An underwater vehicle carries a film lamp on an arm to starboard, and this rod joins the arm's two end fittings, whose pivots are 482 mm apart. Each fitting has a socket of 12.1 mm bore, from 18 to 42 mm from its pivot, in which the rod is bonded, and a 4 mm pin that crosses 29 mm from the pivot; the outer fitting is turned 10 degrees on the rod, clockwise seen from the lamp. A hand may press on the lamp, 50 mm beyond the outer pivot, with 100 N in any direction, and 20 rods are needed a year for fresh and salt water.

The sockets fix the 12 mm diameter, so the load decides the material. The rod is bent most where it leaves the inner fitting, 490 mm from the lamp: 100 N × 490 mm = 49 N m. With a section modulus of 170 mm³ that is 289 MPa. 6061 yields at about 276 MPa and would stay bent. 7075-T6 is at 0.57 of its yield, and the rod weighs about 140 g.

It is sawn from drawn rod to 482 - 2 × 18 = 446 mm, so that it reaches the floor of both sockets, and anodised.

The cross holes lie 11 mm from the ends. The outer one is drilled 10 degrees round from the inner one, which sets the lamp's roll without any adjustment. Both are drilled in one jig, since their angle to each other is what counts. Both lie inside the sockets, away from the most stressed section.

The model, in CadQuery:

```python
"""Starboard spar. It stands along z on its inner end, which lies 18 mm from the inner pivot. The root eye is the inner fitting, the head eye the outer one."""

import math
import cadquery as cq

ROLL = 10  # the head eye is turned so far on its spar
EYE_SOCKET = 18
SPAR_PIN_X = 29
SPAR_PIN_D = 4
SPAR_D = 12
ARM_L = 482


def polar(radius, angle):
    return radius * math.cos(math.radians(angle)), radius * math.sin(math.radians(angle))


def spar_pin_holes(side):
    """The hole for the head eye is turned against that for the root eye, which sets the lamp's roll."""
    return [
        cq.Plane(origin=(0, 0, x - EYE_SOCKET), xDir=(0, 0, 1), normal=(*polar(1, angle), 0))
        for x, angle in ((SPAR_PIN_X, 0), (ARM_L - SPAR_PIN_X, -side * ROLL))
    ]


side = 1

spar = cq.Workplane("XY").circle(SPAR_D / 2).extrude(ARM_L - 2 * EYE_SOCKET)
for plane in spar_pin_holes(side):
    spar = spar.cut(cq.Workplane(plane).circle(SPAR_PIN_D / 2).extrude(SPAR_D, both=True))

result = spar
```
